A gas spring lifts the head of a heat press, and its lower eye needs a removable pivot in the column. The column's two 5 mm plates have outer faces 74 mm apart and holes of 10.2 mm. The eye, 10 mm wide with a 10.2 mm bore, sits midway between them, and separate sleeves keep it there. It pushes with 1,200 N and swings about 6° at each pressing, half a million times. Just outside each plate a frame tube lies with its flat top 9 mm below the pivot axis, so whatever retains the pivot has to clear it. The press works indoors; 2,000 are needed a year.

The load sits in the middle of a long span, so bending governs. Taking the supports at the middle of the plates, the moment is 600 x (34.5 - 2.5) = 19 Nm, and a 10 mm pin sees about 195 MPa. Mild steel S235 would have almost nothing in hand, so I use quenched and tempered 42CrMo4 bar, zinc plated.

One end has a head 14 mm across and 3 mm thick. The other has a groove 8 mm in diameter and 1.1 mm wide for a standard DIN 6799 clip. The groove starts 74.3 mm from the head, which leaves 0.3 mm of end play over the plates. It lies outside them, where the pin carries no bending. The head's 7 mm radius clears the frame tube by 2 mm.

The pin is turned from bar, and a 0.5 mm chamfer at the tail helps it through the plates and the eye.

The model, in OpenSCAD:

```openscad
// Foot pin.

$fn = 96;

PIN = 10;
END_PLAY = 0.3;
EDGE = 0.5;
SPINE = [30, 50];
SPINE_Y = 52;
COLUMN_OUT = SPINE_Y - SPINE[0] / 2;
PIN_HEAD = [14, 3];
PIN_GROOVE = [8, 1.1];
PIN_TAIL = 3.5;
FOOT_PIN_GRIP = 2 * COLUMN_OUT + END_PLAY;

grip = FOOT_PIN_GRIP;
eps = 0.01;

module pin() {
    head_r = PIN_HEAD[0] / 2;
    top = PIN_HEAD[1];
    bottom = -(grip + PIN_TAIL);

    rotate_extrude()
        polygon([
            [0, bottom],
            [PIN / 2 - EDGE, bottom],
            [PIN / 2, bottom + EDGE],
            [PIN / 2, 0],
            [head_r, 0],
            [head_r, top - EDGE],
            [head_r - EDGE, top],
            [0, top]
        ]);
}

module groove() {
    translate([0, 0, -grip - PIN_GROOVE[1]])
        difference() {
            cylinder(r = PIN, h = PIN_GROOVE[1]);
            translate([0, 0, -eps])
                cylinder(d = PIN_GROOVE[0], h = PIN_GROOVE[1] + 2 * eps);
        }
}

difference() {
    pin();
    groove();
}
```
